- Anchors the end of a 6 mm wire rope in the barrel of a hoist drum. The rope's tail loops round it inside a slot.
- The slot runs across the barrel's wall and is 6.35 mm high, with round ends. The barrel is 54 mm in diameter, and the slot's middle lies 19.5 mm from its axis. Datum: the plane through the drum's axis that crosses the slot's middle.
- Its length falls from 26.5 mm at the wide mouth, 18.7 mm from the datum, to 18.2 mm at a point 15 mm beyond the datum. From there a straight throat leads out. Each end slopes by 7°.
- The rope pulls toward the throat: 4.9 kN if all the turns run off, 6.1 kN under test.
- Nothing may stand out of the barrel, as rope is wound over it.
- It must be freed again from the throat's side, with simple tools.
- Damp workshop air; 30,000 a year.

The rope's own pull should do the clamping, so the wedge has the slot's slope, 7° on each flank. As it is drawn in, it presses both legs of the rope evenly against the slot's ends. There is no screw to tighten or to work loose.

The head has a radius of 5 mm and the nose 3.5 mm, which at 7° puts their centres 12.3 mm apart. With exactly 6 mm of rope round the head, that fills the slot from end to end and stays 2.5 mm below the barrel's surface. But a new 6 mm rope may measure 6.3 mm. It holds the wedge 2.5 mm further out, and still lies 1.2 mm below the surface. Round a head of 5.5 mm its bight would stand 1.4 mm out of the barrel, and the turns left on the drum keep off the pull that would squeeze it in. The nose ends just at the throat, where a drift can reach it and knock it back.

The rope's designer is asked to end the dead leg 12 mm past the head's round. At 16 mm, which would suit a 5.5 mm head, its end would stand out of the barrel on the throat's side.

The outline is flat, so it is blanked from 4.76 mm S235, a stock gauge that slides freely in the 6.35 mm slot. Sharp edges would cut the rope's wires; the blanks are tumbled until their edges are round, then zinc plated.

The model, in build123d:

```python
"""Rope wedge. The rope's own pull draws it into the slot, where it jams both legs; a drift through the throat frees it.
Origin at the centre of the head's round, on one face of the sheet; with 6 mm rope it lies about 1 mm from the datum, toward the mouth. The nose points to -X."""

from math import cos, radians, sin
from build123d import *

ROPE_WEDGE_R = (5, 3.5)  # head and nose; the head keeps even a 6.3 mm rope below the barrel's surface
ROPE_WEDGE_SHEET = 4.76
WEDGE_TAPER = 7


def polar(radius, angle):
    return radius * cos(radians(angle)), radius * sin(radians(angle))


head, tip = ROPE_WEDGE_R
length = (head - tip) / sin(radians(WEDGE_TAPER))
back = [Vector(*polar(head, side * (90 + WEDGE_TAPER))) for side in (-1, 0, 1)]
nose = [Vector(-length, 0) + Vector(*polar(tip, 180 + side * (90 - WEDGE_TAPER))) for side in (-1, 0, 1)]
with BuildPart() as wedge:
    with BuildSketch():
        with BuildLine():
            for end, other in ((back, nose), (nose, back)):
                ThreePointArc(*end)
                Line(end[-1], other[0])
        make_face()
    extrude(amount=ROPE_WEDGE_SHEET)

result = wedge.part
```
